In a toolholder detent, this cover shuts four channels in which 8 mm balls and their springs slide outward. Taking the joint with the cage as datum, the channels lie on the diagonals, 8.2 mm wide, from the central bore to 26.5 mm from the axis, with their centre lines 4.35 mm inside the cage.

On the other side there is a room 46.8 mm square with 7.9 mm corners, 9 mm deep to the end of the pocket. A 15 mm stud knob reaches 5.9 mm into it. Two 4.2 × 32 mm screws, with heads 8 mm across and 3.5 mm high, stand 18.5 mm either side of the axis, in line with two flats. They pass through 11 mm of cage into pilots 16.5 mm deep.

A tool going in pushes the balls against the cover with up to 300 N. Yearly need: 30,000.

The balls slide on this part too when a tool goes in, so it is acetal, moulded in a simple two-plate mould.

Four tongues, 8 mm wide and 1.8 mm high, enter the channels. Grooves of 4.1 mm radius in them close each channel to a round, so ball and spring are guided on all sides. The tongues also line the cover up with the cage.

The plate is 46 mm square and 8.5 mm high. Behind a floor about 2.5 mm thick it is cored into deep ribs, which stiffen it against the 300 N, 150 N at each screw. A 16.5 mm bore lets the knob through.

The screw heads sit 5.5 mm from the joint. That puts 32 − 5.5 − 11 = 15.5 mm of screw into the pilots, 1 mm short of their ends, and brings the heads level with the end of the pocket. Recesses 10 mm wide, open to the edge, take the heads.

CAD program (CadQuery, mm):

```python
"""Cage cover. Four grooved tongues enter the channels and close them to round.

The origin is on the axis at the toolholder's gauge line: the joint with the cage is at Z = -94.5, the cage toward +Z.
"""

from math import sqrt
import cadquery as cq

SHANK_L = 65.4
KNOB_D = 15
KNOB_AT = 28  # from the shank's end to the outer edge of the knob's shoulder
DRAFT = 0.6
CELL_R = 1
CAGE_W = 46  # square, so that long springs lie on its diagonals
CAGE_R = 7.5
CAGE_WALL = 2.2
CAGE_FACE = -94.5
HEAD_SEAT = -100
COVER_END = -103
CAGE_FLOOR = 2.5
KNOB_BORE = 15.5  # level with the balls
COVER_BORE = 16.5
TONGUE_H = 1.8
TONGUE_FROM = 8.7
TONGUE_PLAY = 0.2
SCREW_SPAN = 37  # lets a driver pass either side of the pocket's roller, 30 across, which stands behind the cover
SCREW_HOLE = 4.6
SCREW_BOSS = 9
HEAD_ROOM = 10
BALLS = 4
BALL_D = 8
CHANNEL_W = 8.2
CUP_AT = 9.2  # each channel ends in a round cup, whose window into the bore is 6.9 wide
LIP_AT = (CUP_AT**2 + (KNOB_BORE**2 - CHANNEL_W**2) / 4) / (2 * CUP_AT)
BALL_REST = LIP_AT + sqrt(LIP_AT**2 - (KNOB_BORE**2 - BALL_D**2) / 4)  # closes to the stud's 10 neck, so the whole shoulder is in reach
BALL_LIFT = 0.8  # on a seated stud; the balls stay on its shoulder with the holder from 0.5 proud to 0.8 deep
BALL_Z = -SHANK_L - KNOB_AT + KNOB_D / 2 - BALL_REST - BALL_LIFT + BALL_D / sqrt(2) - (CHANNEL_W - BALL_D) / 2
SPRING_TO = 26.5
SCREWS = [(0, side * SCREW_SPAN / 2) for side in (1, -1)]


def cage_cells():
    """Plan of the cells between the channels, in cage and cover."""
    return (
        cq.Sketch()
        .rect(CAGE_W - 2 * CAGE_WALL, CAGE_W - 2 * CAGE_WALL)
        .circle(COVER_BORE / 2 + CAGE_WALL, mode="s")
        .rect(2 * CAGE_W, CHANNEL_W + 2 * CAGE_WALL, 45, mode="s")
        .rect(2 * CAGE_W, CHANNEL_W + 2 * CAGE_WALL, 135, mode="s")
        .push(SCREWS)
        .circle(SCREW_BOSS / 2, mode="s")
        .reset()
        .clean()
        .vertices()
        .fillet(CELL_R)
        .reset()
    )


def cage_plate(end):
    """The square of cage and cover, drafted from the face between them to that height."""
    square = cq.Sketch().rect(CAGE_W, CAGE_W).vertices().fillet(CAGE_R).reset()
    return (
        cq.Workplane("XY", origin=(0, 0, CAGE_FACE))
        .placeSketch(square)
        .extrude(end - CAGE_FACE, taper=DRAFT)
    )


channel_pockets = (
    cq.Sketch()
    .rect(2 * SPRING_TO, CHANNEL_W, 45)
    .rect(2 * SPRING_TO, CHANNEL_W, 135)
    .circle(COVER_BORE / 2 + CAGE_WALL, mode="s")
    .clean()
    .vertices()
    .fillet(CELL_R)
    .reset()
)
pockets = (
    cq.Workplane("XY", origin=(0, 0, CAGE_FACE - CAGE_FLOOR))
    .placeSketch(channel_pockets, cage_cells())
    .extrude(COVER_END - CAGE_FACE + CAGE_FLOOR, taper=-DRAFT)
)
heads = (
    cq.Workplane("XY", origin=(0, 0, HEAD_SEAT))
    .pushPoints([(0, CAGE_W / 2), (0, -CAGE_W / 2)])
    .slot2D(CAGE_W - SCREW_SPAN + HEAD_ROOM, HEAD_ROOM, 90)
    .extrude(COVER_END - HEAD_SEAT, taper=-DRAFT)
)
bore = (
    cq.Workplane("XY", origin=(0, 0, CAGE_FACE))
    .circle(COVER_BORE / 2)
    .extrude(COVER_END - CAGE_FACE, taper=-DRAFT)
)
screw_holes = (
    cq.Workplane("XY", origin=(0, 0, CAGE_FACE))
    .pushPoints(SCREWS)
    .circle(SCREW_HOLE / 2)
    .extrude(COVER_END - CAGE_FACE, taper=-DRAFT)
)

tongue_l = SPRING_TO - TONGUE_PLAY - TONGUE_FROM
tongues = (
    cq.Workplane("XY", origin=(0, 0, CAGE_FACE))
    .polarArray(TONGUE_FROM + tongue_l / 2, 180 / BALLS, 360, BALLS)
    .rect(tongue_l, CHANNEL_W - TONGUE_PLAY)
    .extrude(TONGUE_H)
)

cover = cage_plate(COVER_END).union(tongues)
for diagonal in ((1, 1, 0), (1, -1, 0)):
    ball_way = (
        cq.Workplane(cq.Plane(origin=(0, 0, BALL_Z), xDir=(0, 0, 1), normal=diagonal))
        .circle(CHANNEL_W / 2)
        .extrude(SPRING_TO, both=True)
    )
    cover = cover.cut(ball_way)

result = cover.cut(pockets).cut(heads).cut(bore).cut(screw_holes)
```
